This is the front shell of a pipette's handle, the side that the fingers close on. We need 4,000 a year. Take the lower end face and the mechanism's axis as datum.

- The inner frame drops in from above. Its 17.1 mm neck, with an 18 mm snap bead, passes the lower end, and its shoulder rests 2 mm up. Above that it is 19 mm across, and 20.4 mm at 66 mm up.
- A coupling nut tightens on the end face, on a ring of 18.8 to 22.8 mm, and pushes up with 120 N or tilts with 3 N m.
- The back shell is welded on 11 mm behind the axis. From 53 mm up the seam curves forward, to end 75 mm up; there a lip of the back shell reaches inside.
- A push bar passes behind the frame. At the lower end it is 16 mm wide between 12 and 14.2 mm from the axis, and 9 mm wide from there out to 15.6 mm.
- A window plate, 52 x 14.4 mm with 6.5 mm corners, starts 15 mm up. It rests 10.3 mm in front of the axis. Its hooks, on rails 10.3 mm across, catch 8.6 mm in front of the axis at 29 mm up, and 8.9 mm in front at 55 mm up.

It is steamed at 121 °C and wiped with ethanol.

PP takes steam and ethanol, can be welded and stretches enough for the snap. The weld is ultrasonic. Two flat edges would melt slowly and unevenly, so a pointed ridge, 0.5 mm high and about 0.6 mm wide at its foot, runs along the middle of this edge, up both sides and round the top, and melts to make the weld. The back shell's edge stays flat. That shell starts 0.5 mm behind and 0.5 mm above its place, and must be pressed forward and down together as the ridge melts. The shell is injection moulded. One long core draws out along the axis, and a slide forms the window opening.

The lower end is a 2 mm floor ring with a 17.3 mm hole. It is clamped between the frame's shoulder and the nut, so the 120 N enters the shell there. The 18 mm bead stretches it by 4% on the way in. Behind the ring the floor is left open for the push bar.

The bore starts at 9.7 mm radius and widens 0.009 mm per mm, which is the core's draft and also clears the frame's wider top. With an outside about 23 to 25 mm wide, the walls come to about 2 mm. The window opening has 0.1 mm of play round the plate's rounded ends, a ledge along each side for it to rest on, and square shoulders below for its hooks. Along the straight sides the outside has fallen to about 10.2 mm in front of the axis, level with the ledge, so no wall stands beside the plate there.

CAD program (CadQuery, mm):

```python
"""Grip shell. X runs up the mechanism's axis, with the lower end face at x = 111; +Z is the front."""

import math
import cadquery as cq

DRAFT = 0.6
SLOPE = math.tan(math.radians(DRAFT))
SHELL_X = 111
FLOOR_X = 113
HANDLE = [(SHELL_X, -18.3, SHELL_X, 11.5, 11.7), (124, -18.7, 124, 11.9, 12.1), (137, -18.9, 137, 12, 12.3), (150, -19, 150, 12, 12.4),
          (163, -19, 163, 12, 12.4), (177, -18.9, 175, 12, 12.4), (191, -18.6, 186.5, 12.2, 12.4), (205, -18, 196.5, 13.7, 12.4),
          (218, -13, 202.5, 18.3, 12.6), (226, 0, 205, 24.5, 12.8), (229, 15, 204.3, 30, 12.8), (227, 30, 201.5, 35, 12.5),
          (221, 43, 198.5, 39.5, 12), (213, 55, 197, 45, 11.5)]
BORE_R, BORE_BACK = 9.7, -6.5
HOOK_POCKET = [(191, 0, 8.5), (198, 3.3, 8.7), (203.5, 8, 8.8), (207, 13, 8.9), (211, 17, 9), (225, 18, 9.2)]  # x, centre z, radius
SEAM_X, SEAM_Z, LAP = 186.5, -11, 1.5
PLATE_X = 126
PLATE_END = 178
PLATE_W = 14.4
LEDGE_Z = 10.3
CATCH_X = (140, 165.7)
CATCH_W = 10.4
CATCH_Z = 8.6
RIDGE_H, RIDGE_W = 0.5, 0.6
RIDGE_OUT, RIDGE_ROOT = 1.34, 0.1  # its middle lies this far outside the bore, and its foot this deep in the edge


def across(x, z=0):
    """The workplane square to the pipette's axis at x; its own x and y are Y and Z."""
    return cq.Workplane("YZ", origin=(x, 0, z))


def drafted_block(x, z, width, height, length):
    """A block along the pipette's axis that widens by the draft on all four sides."""
    grow = 2 * length * SLOPE
    return (
        across(x, z)
        .rect(width, height)
        .workplane(offset=length)
        .rect(width + grow, height + grow)
        .loft(ruled=True)
    )


def handle_body():
    """The grip and its hook: full oval sections that fan out round the finger."""
    turns = [(-math.cos(math.pi * k / 16), round(math.sin(math.pi * k / 16), 9)) for k in range(17)]
    grid = []
    for xb, zb, xf, zf, half in HANDLE:
        row = []
        for c, s in turns:
            size = 1 / (abs(c) ** 2.5 + s ** 2.5) ** 0.4
            row.append(cq.Vector((xb + xf) / 2 + (xf - xb) * c / 2 * size, half * s * size, (zb + zf) / 2 + (zf - zb) * c / 2 * size))
        grid.append(row)
    side = cq.Face.makeSplineApprox(grid, tol=0.001)
    sides = [side, side.mirror("XZ")]
    ends = cq.Wire.combine([edge for face in sides for edge in face.Edges() if abs(edge.Center().y) > 1])
    shell = cq.Shell.makeShell(sides + [cq.Face.makeFromWires(end) for end in ends])
    return cq.Workplane(obj=cq.Solid.makeSolid(shell).fix())


def bore(grow=0, start=SHELL_X - 1):
    end = HOOK_POCKET[-1][0]
    r0, r1 = (BORE_R + 0.009 * (x - SHELL_X) + grow for x in (start, end))
    return (
        across(start, BORE_BACK / 2)
        .slot2D(2 * r0 - BORE_BACK, 2 * r0, 90)
        .workplane(offset=end - start)
        .slot2D(2 * r1 - BORE_BACK, 2 * r1, 90)
        .loft(ruled=True)
    )


def grip_side(inset=0, start=SHELL_X - 10):
    """All that lies on the grip's side of the seam, right across the handle."""
    return (
        cq.Workplane("XZ")
        .moveTo(SEAM_X - inset, 6)
        .spline(
            [(SEAM_X - 6 - inset, SEAM_Z + 3.2 + inset), (SEAM_X - 22, SEAM_Z + inset)],
            tangents=[(0, -1), (-1, 0)],
            includeCurrent=True,
        )
        .lineTo(start, SEAM_Z + inset)
        .lineTo(start, 20)
        .lineTo(SEAM_X - inset, 20)
        .close()
        .extrude(30, both=True)
    )


def plate_seat():
    """The opening for the window plate, with a ledge along each side."""
    middle = (PLATE_X + PLATE_END) / 2
    grow = 0.1
    ledges = (
        cq.Workplane("XY", origin=(middle, 0, LEDGE_Z - 10))
        .pushPoints([(0, side * (CATCH_W / 2 + 2)) for side in (1, -1)])
        .box(60, 4, 10, centered=(True, True, False))
    )
    return (
        cq.Workplane("XY", origin=(middle, 0, 5))
        .rect(PLATE_END - PLATE_X + 2 * grow, PLATE_W + 2 * grow)
        .extrude(30)
        .edges("|Z")
        .fillet(6.5 + grow)
        .cut(ledges)
    )


def grip_outside():
    # draft on the bottom face
    bottom = SHELL_X + 0.02
    rise = 30 * 1.3 * SLOPE
    below = (
        cq.Workplane("XY")
        .polyline([(SHELL_X - 10, -30), (bottom + rise, -30), (bottom, 0), (bottom + rise, 30), (SHELL_X - 10, 30)])
        .close()
        .extrude(30, both=True)
    )
    return handle_body().intersect(grip_side()).cut(below)


def lap(play):
    """The lip by which the back shell reaches under the grip's top edge."""
    return bore(0.8 + play, SEAM_X - 6 - play).cut(grip_side(LAP + play))


def catch_z(x):
    return CATCH_Z + SLOPE * (x - CATCH_X[0])


def grip_room():
    # square shoulders for the window plate's catches
    shoulder_x = CATCH_X[0] - 3
    shoulder_z = catch_z(shoulder_x)
    shoulders = drafted_block(shoulder_x, shoulder_z / 2, CATCH_W + 1.2, shoulder_z, SEAM_X - shoulder_x)
    # squares the edge at the seam
    seam = drafted_block(SHELL_X - 1, SEAM_Z, 18.1, 6, SEAM_X - SHELL_X)
    ring = across(SHELL_X - 2).circle(10.7).circle(8.65).extrude(FLOOR_X - SHELL_X + 2)
    return bore().union(shoulders).union(seam).union(lap(0.05)).cut(ring)


def weld_ridge():
    """The pointed ridge along the middle of the seam, which melts into the back shell's edge."""
    half = RIDGE_W / 2 * (1 + RIDGE_ROOT / RIDGE_H)
    corners = [(RIDGE_OUT - half, -RIDGE_ROOT), (RIDGE_OUT + half, -RIDGE_ROOT), (RIDGE_OUT, RIDGE_H)]
    bend_z = 6  # where the seam's curve begins, as in grip_side

    def radius(x, grow):
        return BORE_R + 0.009 * (x - SHELL_X) + grow

    sections = []
    # round the top edge, from the middle of the front
    for k in range(6):
        section = []
        for grow, rise in corners:
            r = radius(SEAM_X, grow)
            turn = math.acos(bend_z / r) * k / 6
            section.append((SEAM_X + rise, r * math.sin(turn), r * math.cos(turn)))
        sections.append(section)
    # down the seam's curve, then along its straight edge
    curve = cq.Edge.makeSpline(
        [cq.Vector(SEAM_X, 0, bend_z), cq.Vector(SEAM_X - 6, 0, SEAM_Z + 3.2), cq.Vector(SEAM_X - 22, 0, SEAM_Z)],
        tangents=[cq.Vector(0, 0, -1), cq.Vector(-1, 0, 0)],
    )
    stations = [(curve.positionAt(k / 16), curve.tangentAt(k / 16)) for k in range(17)]
    stations.append((cq.Vector(SHELL_X + 1, 0, SEAM_Z), cq.Vector(-1, 0, 0)))
    for place, way in stations:
        section = []
        for grow, rise in corners:
            y = math.sqrt(radius(place.x, grow) ** 2 - max(place.z, BORE_BACK - place.z, 0) ** 2)
            section.append((place.x - rise * way.z, y, place.z + rise * way.x))
        sections.append(section)
    other_side = [[(x, -y, z) for x, y, z in section] for section in reversed(sections[1:])]
    wires = [
        cq.Wire.assembleEdges([cq.Edge.makeLine(cq.Vector(*a), cq.Vector(*b)) for a, b in zip(section, section[1:] + section[:1])])
        for section in other_side + sections
    ]
    return cq.Workplane(obj=cq.Solid.makeLoft(wires, True))


result = grip_outside().cut(grip_room()).cut(plate_seat()).union(weld_ridge())
```
